Design the hollow shaft that carries wrist torque through a robot's forearm, around a second shaft of 16 mm. Distances run forward from the rear face of its driving wheel. That wheel has a 28 mm bore with a 5 mm key and a hub 25 mm long; a radial M5 set screw at 16.5 mm, opposite the key, keeps it in place. Ball bearings of 30 mm bore sit at 71 to 78 mm and 591 to 598 mm, each fitted from its own end, and 30 mm lip seals run at 44 to 51 and 602 to 609 mm. A small case-hardened gear of 26 mm bore and 34 mm hub reaches from 613 to 640 mm and needs no key; the last 7 mm of its bore hold a lip seal for the inner shaft. Torque is 33 N m rated and 50 N m at peak, reversing, and twist shows up as error at the tool. The yearly number is 1,000.

The inner shaft sets the bore: 18 mm leaves 1 mm all round. I start from drawn 42CrMo4 tube, so nobody drills a 633 mm hole, and turn only the ends.

Between the bearings the shaft stays at 32 mm, which gives each bearing a shoulder. At 33 N m it twists by 33,000 × 615 / (80,000 × 92,600) = 0.0027 rad. The bearing and seal seats are ground to 30 mm.

At the rear the wall is 5 mm. The key's seat takes 3 mm of it and leaves 2 mm, so a larger key would be a mistake; the wheel is a press fit, which carries the reversals. A flat-bottomed 5.2 mm hole takes the tip of the set screw. It is 3 mm deep, like the key's seat, and leaves 2 mm of wall for the screw to tighten against. If it went right through, the screw would have no seat, and once driven too far or working its way in, it would jam the inner shaft 1 mm below.

The front gear is pressed on warm, over 20 mm of length with 0.06 mm of grip. Heat alone won't do: at 170 °C, about as hot as its hardened teeth allow, the bore opens by 26 × 0.0000115 × 150 = 0.045 mm. A press pushes it over the other 0.015 mm with about 4 kN, or up to 14 kN if it cools on the way, and the shaft's rear end is backed so that no bearing takes the force. The grip holds about 185 N m, and the shaft there sees only 19 MPa at peak.

The model, in OpenSCAD:

```openscad
// Outer shaft. It lies along Z, which runs forward; the rear face of the driving wheel, the brief's zero, is at z = 105.

$fn = 96;

TIGHT = 0.06;
GEAR_GRIP = 0.03;  // r5 under a keyed gear, which is pressed on cold: the fit carries the reversing torque, and the key only clocks it
FIT = 0.01;
LEAD_IN = 0.5;
WHEEL_W = 12;
OUTER_WHEEL_X = 105;
TUBE_REAR = 172;
SIDE_WHEEL_X = 728;
SIDE_HUB = 5;
OUTER_FRONT_X = 696;
OUTER_BEARING = [30, 42, 7];
INNER_SEAL = [14, 26, 7];

KEY_DEPTH = 3;  // DIN 6885: in the shaft
KEY_LENGTH = 18;

OUTER_REAR_X = TUBE_REAR + 4;
OUTER_SHOULDER = 130;
SUN_5_X = SIDE_WHEEL_X + SIDE_HUB;
SUN_5_HUB = 15;
OUTER_KEY = [28, 5, 117.5];  // shaft diameter, key width, middle
SET_SCREW_AT = [0, 121.5];  // the hole for its tip is blind: the inner shaft turns 1 mm below the bore
SET_SCREW_D = 5.2;
SET_SCREW_DEPTH = 3;
INNER_SEAL_X = SUN_5_X + WHEEL_W - INNER_SEAL[2];
BORE = 18;

// A shaft's profile from steps [diameter, where it ends]; every outer edge has a lead-in.
function stepped(start, steps, bore = 0) = [
    [bore / 2, start],
    for (k = [0 : len(steps) - 1])
        let (
            r = steps[k][0] / 2,
            from = k > 0 ? steps[k - 1][1] : start,
            end = steps[k][1],
            before = k > 0 ? steps[k - 1][0] / 2 : 0,
            after = k < len(steps) - 1 ? steps[k + 1][0] / 2 : 0
        )
        each concat(
            r > before + 0.5 ? [[r - LEAD_IN, from], [r, from + LEAD_IN]] : [[r, from]],
            r > after + 0.5 ? [[r, end - LEAD_IN], [r - LEAD_IN, end]] : [[r, end]]
        ),
    [bore / 2, steps[len(steps) - 1][1]]
];

module keyseat(d, key, middle) {
    translate([d / 2 - KEY_DEPTH, 0, middle])
        rotate([0, 90, 0])
            linear_extrude(height = key)
                hull()
                    for (side = [-1, 1])
                        translate([side * (KEY_LENGTH - key) / 2, 0])
                            circle(d = key);
}

module set_screw_hole(above = 1) {
    translate([-OUTER_KEY[0] / 2 - above, SET_SCREW_AT[0], SET_SCREW_AT[1]])
        rotate([0, 90, 0])
            cylinder(d = SET_SCREW_D, h = SET_SCREW_DEPTH + above);
}

difference() {
    rotate_extrude()
        polygon(stepped(OUTER_WHEEL_X, [
            [28 + GEAR_GRIP, OUTER_SHOULDER],
            [30 + FIT, OUTER_REAR_X + OUTER_BEARING[2]],
            [32, OUTER_FRONT_X],
            [30 + FIT, SUN_5_X - SUN_5_HUB],
            [INNER_SEAL[1] + TIGHT, INNER_SEAL_X]
        ], bore = BORE));
    keyseat(OUTER_KEY[0], OUTER_KEY[1], OUTER_KEY[2]);
    set_screw_hole();
}
```
